Design the open housing for the belt drive on a humanoid robot's right elbow; ten a year.

Origin: elbow axis at the reducer's seating face, z toward the cover, seen from the cover. The reducer is 84 across, with a 52 boss passing down into the elbow plate, whose face is at z = -3. It has twelve M4 threads from 15° and two 4 mm reamed holes at 0° and 180° on a 62 circle, and four M3 from 45° on 78. Peak torque into the plate is 229 N m.

Motor: 60 across, z -6 to 32, at (-112, 120.6), three M4 from 90° on a 40 circle; its belt needs tensioning. Circuit board: 62 across, underside at z = 10, at (-104, 42), three M3 from 270° on 52. Two 6 mm cables enter at (-58, 18).

The cover meets you at z = 25 on tangent arcs: (0, 0) R47, (-108, 34) R40, (-134, 128) R30, (-96, 148) R30, hollow (16, 110) R63. Its posts stand at z = 5 on (-54, -10), (-146, 86), (-86, 162), (-60, 102), and take 2.9 mm tapping screws from below. Its lip reaches 2 mm down into your rim, 3.3 mm inside those arcs.

The torque should not travel through thin walls. The floor under the reducer is 3 mm thick and fills the gap to the elbow plate exactly, so the screws clamp it between the two and, with the dowels, take the 229 N m straight through. Four sunk M3 screws hold the reducer while the tray is off the arm.

The piece is milled from 6061 block, with walls and floors of 3 mm, thinned to 2.2 by a shallow recess 30 across under the motor, and a 2 mm wall round the reducer and round the two cover screws in the lobe. It has three levels: a well 85 across for the reducer, a general floor at z = 5 for the cover's posts, and a deeper lobe for the motor. The pocket's corners suit a 13 mm cutter.

The motor's holes are 5.5 for M4 screws, so it can shift. A threaded pad beside it takes a cam that pushes it off against the belt. Three posts 5 high carry the board. The cable hole is 16, which leaves room for a grommet.

The part in CadQuery (millimetres):

```python
"""Right elbow tray. Here z = 0 lies 4 above the reducer's seating face; the tray is drawn for the left elbow and mirrored at the end."""

from math import asin, atan2, cos, dist, hypot, pi, radians, sin
import cadquery as cq

FLAT_TOP, ELBOW_TOP, ELBOW_SCREWS = 28, 33, 12
BOARD_CIRCLE = 52
WIDE_GROMMET_D = 16
FLAT_D = 84
FLAT_PILOT = 52
FLAT_CIRCLE = 62
TRAY_CIRCLE = 78
TRAY_SUNK = 1.7
FLAT_MOTOR_D, FLAT_MOTOR_CIRCLE, FLAT_MOTOR_Z, MOTOR_FLOOR = 60, 40, (-10, 28), 3
CAM_ACROSS = 12
TRAY_FLOOR = -2
TRAY_RIM = 21
TRAY_WALL = 3
TRAY_MOTOR, TRAY_BOARD, TRAY_PORT = (112, 120.6), (104, 42), (58, 18)
TRAY_RIM_CIRCLES = [(0, 0, 47), (108, 34, 40), (134, 128, 30), (96, 148, 30), (-16, 110, -63)]
TRAY_SCREWS = [(54, -10), (146, 86), (86, 162), (60, 102)]
DOWEL_PLAY = 0.02    # the holes are reamed
METRIC = {3: (0.5, 3.4, 6.5), 4: (0.7, 4.5, 7.5)}    # pitch, clearance hole, counterbore
CUTTER_R = 6.5


def polar(r, angle, centre=(0, 0)):
    return centre[0] + r * cos(radians(angle)), centre[1] + r * sin(radians(angle))


def circle_of(d, count, start=0, centre=(0, 0)):
    """Points on a bolt circle."""
    return [polar(d / 2, start + 360 * k / count, centre) for k in range(count)]


def wrap(circles, z):
    """The outline that runs anticlockwise round circles (u, v, r); a negative r is a hollow."""
    ways = [atan2(b[1] - a[1], b[0] - a[0]) - asin((b[2] - a[2]) / dist(a[:2], b[:2]))
            for a, b in zip(circles, circles[1:] + circles[:1])]
    outline = cq.Workplane("XY", origin=(0, 0, z))
    for k, (u, v, r) in enumerate(circles):
        sweep = (ways[k] - ways[k - 1]) % (2 * pi) - 2 * pi * (r < 0)
        start, middle, end = [(u + r * sin(t), v - r * cos(t))
                              for t in (ways[k - 1], ways[k - 1] + sweep / 2, ways[k])]
        outline = outline.lineTo(*start) if k else outline.moveTo(*start)
        outline = outline.threePointArc(middle, end)
    return outline.close()


def inset(circles, by):
    return [(u, v, r - by) for u, v, r in circles]


def cylinders(points, d, z0, z1):
    return cq.Workplane("XY", origin=(0, 0, z0)).pushPoints(points).circle(d / 2).extrude(z1 - z0)


def tap(body, points, m, z, depth):
    """A thread at its major diameter, drilled three pitches deeper."""
    pitch = METRIC[m][0]
    return (
        body.cut(cylinders(points, m, z - depth, z))
        .cut(cylinders(points, m - pitch, z - depth - 3 * pitch, z))
    )


lobe, deep = inset(TRAY_RIM_CIRCLES[1:4], 2.5), FLAT_MOTOR_Z[0]
rise = ELBOW_TOP - FLAT_TOP   # the elbow's longer reducer stands in a well
under = TRAY_FLOOR - rise
posts = circle_of(BOARD_CIRCLE, 3, 270, TRAY_BOARD)

# On the floor between the reducer and the motor
cam_share = 1 - (FLAT_MOTOR_D + CAM_ACROSS) / 2 / hypot(*TRAY_MOTOR)
cam = (TRAY_MOTOR[0] * cam_share, TRAY_MOTOR[1] * cam_share)

# The open half of a teardrop, with a deeper lobe for the motor
tray = wrap(TRAY_RIM_CIRCLES, TRAY_FLOOR).extrude(TRAY_RIM - TRAY_FLOOR).faces("<Z").edges().fillet(2)
motor_lobe = (
    wrap(lobe, deep - MOTOR_FLOOR)
    .extrude(TRAY_FLOOR - deep + MOTOR_FLOOR)
    .faces("<Z").edges().fillet(4)
)
tray = tray.union(motor_lobe)
tray = tray.cut(wrap(inset(TRAY_RIM_CIRCLES, TRAY_WALL), 1).extrude(TRAY_RIM - 1))

# What the cutter clears of the lobe: one post's pad stands free, the other pads join the wall
cutter_path = (
    wrap(inset(lobe, TRAY_WALL + CUTTER_R), deep)
    .extrude(1 - deep)
    .cut(cylinders([posts[0], posts[2], cam], 9.5 + 2 * CUTTER_R, deep, 1))
    .cut(cylinders(TRAY_SCREWS[1:3], 10.5 + 2 * CUTTER_R, deep, 1))
)
pocket = (
    cutter_path.faces("<Z").wires().toPending()
    .offset2D(CUTTER_R)
    .extrude(1 - deep, combine=False)
    .cut(cylinders([posts[1]], 9.5, deep, 1))
)
tray = tray.cut(pocket)

# The reducer's well, with dowel holes through the tray into its case
tray = (
    tray.union(cylinders([(0, 0)], FLAT_D + 5, under, TRAY_FLOOR))
    .cut(cylinders([(0, 0)], FLAT_D + 1, 1 - rise, 1))
    .cut(cylinders(circle_of(FLAT_CIRCLE, 2), 4 + DOWEL_PLAY, under, under + 3))
)

# The board's posts
tray = tray.union(cylinders(posts, 6.4, 1, 6))
tray = tap(tray, posts, 3, 6, 8)

# The seat of the reducer's pilot, and the holes for its screws
tray = (
    tray.cut(cylinders([(0, 0)], FLAT_PILOT, under, under + 3))
    .cut(cylinders(circle_of(FLAT_CIRCLE, ELBOW_SCREWS, 180 / ELBOW_SCREWS), METRIC[4][1], under, under + 3))
)

_, clear, bore = METRIC[3]
tray_screws = circle_of(TRAY_CIRCLE, 4, 45)
tray = (
    tray.cut(cylinders(tray_screws, bore, under, under + TRAY_SUNK))
    .cut(cylinders(tray_screws, clear, under, under + 3))
)

# The holes for the motor, which are oversize so that it can shift, and the thread for its cam
motor_screws = circle_of(FLAT_MOTOR_CIRCLE, 3, 90, TRAY_MOTOR)
tray = (
    tray.cut(cylinders([TRAY_MOTOR], 30, deep - MOTOR_FLOOR, deep - MOTOR_FLOOR + 0.8))
    .cut(cylinders(motor_screws, 5.5, deep - MOTOR_FLOOR, deep))
)
tray = tap(tray, [cam], 4, 1, 8)

# The tray's own screws, and the cable port
tray = (
    tray.cut(cylinders(TRAY_SCREWS, bore, deep - MOTOR_FLOOR, TRAY_FLOOR))
    .cut(cylinders(TRAY_SCREWS, clear, TRAY_FLOOR, 1))
    .cut(cylinders([TRAY_PORT], WIDE_GROMMET_D, TRAY_FLOOR, 1))
)

result = tray.mirror("YZ")
```
